In a small camera drone, this part turns the camera head through 90°, from level to straight down. It is driven by a nylon pinion of 24 teeth, module 0.5 and 20° pressure angle, whose axis lies 14 mm behind the head's pivot at the same height; a clutch limits the pinion to 8 mN m. The head offers a 3.2 mm plastic trunnion with two flats 2.2 mm apart, upright when the camera is level, from 11.2 to 12.75 mm left of the drone's middle, and fixed walls leave room between 10.9 and 13.0 mm. It runs dry, and 200,000 are needed a year.

A centre distance of 14 mm at module 0.5 takes 56 teeth in all, so this gear is cut from a wheel of 32. Ninety degrees uses eight pitches, or nine teeth. I add one at each end, which makes 11, and leave off the rest of the wheel.

Acetal runs dry against nylon with little wear, and the part is injection moulded. At the clutch's limit the teeth carry 8 / 6 = 1.3 N, so a 1.4 mm face is ample and fits between the walls.

The bore copies the trunnion's flats and is 0.04 mm tight, so it presses on without play and can only sit in line with the head or half a turn from it. A 0.3 mm chamfer on one face leads it on. The hub leaves 1.2 mm round the bore.

Each tooth is thinned by 0.075 mm, half of the pair's 0.15 mm backlash. That keeps the mesh free when the moulded centres vary, at the price of about 1° of play in the camera.

The model, in build123d:

```python
"""Tilt sector, as it sits when the camera is level: the origin is on the pivot, 11.2 mm left of the drone's middle; x points back to the pinion, y up and z to the left."""

import math
from build123d import *

TRUNNION_D = 3.2
TRUNNION_FLATS = 2.2
LEAD_IN = 0.3
MODULE = 0.5
SECTOR_TEETH = 32
BACKLASH = 0.15
GEAR_T = 1.4


def polar(r, angle, x=0.0, y=0.0):
    return x + r * math.cos(math.radians(angle)), y + r * math.sin(math.radians(angle))


def stations(first, last, count):
    return [first + (last - first) * k / (count - 1) for k in range(count)]


SECTOR_ARC = (-107, 17)


def toothed(teeth, angles):
    """Edges of involute teeth at these angles, with 20 degrees of pressure; each gear gives half of the backlash."""
    pitch = MODULE * teeth / 2
    base, root, tip = pitch * math.cos(math.radians(20)), pitch - 1.25 * MODULE, pitch + MODULE
    involute = lambda r: math.tan(a := math.acos(min(base / r, 1))) - a
    half = lambda r: math.degrees((math.pi * MODULE - BACKLASH) / 2 / (2 * pitch) + involute(pitch) - involute(r))
    radii = [root, *stations(max(base, root) + 0.15, tip, 5)]
    edges = []
    for angle in angles:
        flanks = [[Vector(polar(r, angle + way * half(r))) for r in radii[::-way]] for way in (-1, 1)]
        edges += [Edge.make_line(edges[-1] @ 1, flanks[0][0])] if edges else []
        edges += [Edge.make_spline(flanks[0]), Edge.make_line(flanks[0][-1], flanks[1][0]), Edge.make_spline(flanks[1])]
    return edges


step, root, hub = 360 / SECTOR_TEETH, MODULE * (SECTOR_TEETH / 2 - 1.25), TRUNNION_D / 2 + 1.2
teeth = toothed(SECTOR_TEETH, [k * step for k in range(-9, 2)])
rest = [teeth[-1] @ 1, polar(root, SECTOR_ARC[1]), (0, 0), polar(root, SECTOR_ARC[0]), teeth[0] @ 0]
with BuildPart() as sector:
    with BuildSketch():
        add(Face(Wire([*teeth, *(Edge.make_line(a, b) for a, b in zip(rest, rest[1:]))])))
        Circle(hub)
        with BuildSketch(mode=Mode.SUBTRACT):  # 0.04 tight on the trunnion
            Circle(TRUNNION_D / 2 - 0.02)
            Rectangle(TRUNNION_FLATS - 0.04, 5, mode=Mode.INTERSECT)
    extrude(amount=GEAR_T)
    chamfer(sector.faces().sort_by(Axis.Z)[0].inner_wires()[0].edges(), LEAD_IN)

result = sector.part
```
